- Top layer of a hand-set slide that moves a welding torch away from a vertical spindle tube. Datum: tube axis, x = y = 0, front toward -y, and the sliding face, z = 0.
- Tube: 50 mm outside. At the lowest setting it ends at z = 1. The slide must lock on it anywhere over 70 mm of height. It is raised only with the next layer drawn out 85 mm, because at the top setting the tube ends at z = -69, behind that layer.
- An 8.2 mm keyway in the tube's back, its floor 23 mm from the axis, keeps the direction; its lower end is centred at z = 13 at the lowest setting.
- A 13 mm torch lead must swing out of the tube toward the front.
- Next layer, below: a 60° female dovetail, 48 mm wide at its 6 mm depth, and an M6 thread at x = 33, y = 25 when home. It draws out 85 mm, stops at both ends and locks.
- Load: 150 N upward at the torch, 170 mm out.
- 20 a year.

Three jobs meet in this block: gripping the tube, guiding the next layer and leaving a way for the lead.

- Milled 6061-T6, 84 × 110 × 26 mm, or 31.5 mm high with the dovetail, bored 50.1 mm so that it slides on the tube.
- An M8 thread enters from the back at z = 13. Its set screw presses into the keyway, which locks height and direction together. There are 13 mm of metal for the thread.
- An 18 mm slot runs from the bore out through the front, and passes the 13 mm lead.
- The male dovetail hangs under the front and stops at y = -26, ahead of the bore. With the next layer drawn out 85 mm, 25 mm stay engaged. That is short, so the layer is always locked before use.
- A 6.4 mm slot at x = 33 takes the M6 locking screw. It allows 85 mm of travel and its ends are the stops. Between slot and bore 4.7 mm of wall remain.

The model, in CadQuery:

```python
"""Slide body. The ends of the slot for the reach screw stop the middle slide."""

from math import radians, tan
import cadquery as cq

LEAD_IN = 0.5
TUBE_D = 50
TUBE_SEAT = TUBE_D + 0.1
HEIGHT_SCREW_Z = 1230
SLIDE_W = 84
SLIDE_Y = (-72, 38)
SLIDE_Z = 1217
SLIDE_H = 26
RADIUS_TRAVEL, FORK_W, SLIDE_CLAMP = 85, 18, (-33, -60)  # two stages reach 170: the torch leans 45 degrees on seams up to 90 across, 32 on 150
REACH_CLAMP = (-SLIDE_CLAMP[0], SLIDE_CLAMP[1] + RADIUS_TRAVEL)
CLAMP_SLOT = (SLIDE_CLAMP[0], SLIDE_CLAMP[1] + RADIUS_TRAVEL / 2)
CLAMP_SLOT_W = 6.4
REACH_SLOT = (REACH_CLAMP[0], CLAMP_SLOT[1])
DOVETAIL_W, DOVETAIL_H, DOVETAIL_ANGLE = 48, 6, 60
MALE_DOVETAIL = (DOVETAIL_W - 0.2, DOVETAIL_H - 0.5)


def dovetail_widths(width, depth):
    """Half the width at its neck and at its tip; width holds at DOVETAIL_H down."""
    lean = 1 / tan(radians(DOVETAIL_ANGLE))
    return width / 2 - DOVETAIL_H * lean, width / 2 - (DOVETAIL_H - depth) * lean


def dovetail(width, depth, end):
    """A dovetail of the slide, hanging from z = 0, from its front as far as y = end."""
    neck, tip = dovetail_widths(width, depth)
    return (
        cq.Workplane("XZ", origin=(0, end, 0))
        .polyline([(-neck, 0), (-tip, -depth), (tip, -depth), (neck, 0)])
        .close()
        .extrude(end - SLIDE_Y[0])
    )


# The way of the torch lead
fork = (
    cq.Workplane("XY", origin=(0, SLIDE_Y[0], -DOVETAIL_H))
    .slot2D(FORK_W - 2 * SLIDE_Y[0], FORK_W, 90)
    .extrude(SLIDE_H + DOVETAIL_H)
)

reach_slot = (
    cq.Workplane("XY")
    .center(*REACH_SLOT)
    .slot2D(RADIUS_TRAVEL + CLAMP_SLOT_W, CLAMP_SLOT_W, 90)
    .extrude(SLIDE_H)
)

height_screw = (
    cq.Workplane("XZ", origin=(0, SLIDE_Y[1], HEIGHT_SCREW_Z - SLIDE_Z))
    .circle(8 / 2)  # M8
    .extrude(SLIDE_Y[1])
)

result = (
    cq.Workplane("XY", origin=(0, SLIDE_Y[0], 0))
    .box(SLIDE_W, SLIDE_Y[1] - SLIDE_Y[0], SLIDE_H, centered=(True, False, False))
    .faces(">Z")
    .workplane(origin=(0, 0, 0))
    .hole(TUBE_SEAT)
    .faces(">Z")
    .edges("%CIRCLE")
    .chamfer(LEAD_IN)
    .union(dovetail(*MALE_DOVETAIL, end=-TUBE_D / 2 - 1))
    .cut(fork)
    .cut(reach_slot)
    .cut(height_screw)
)
```
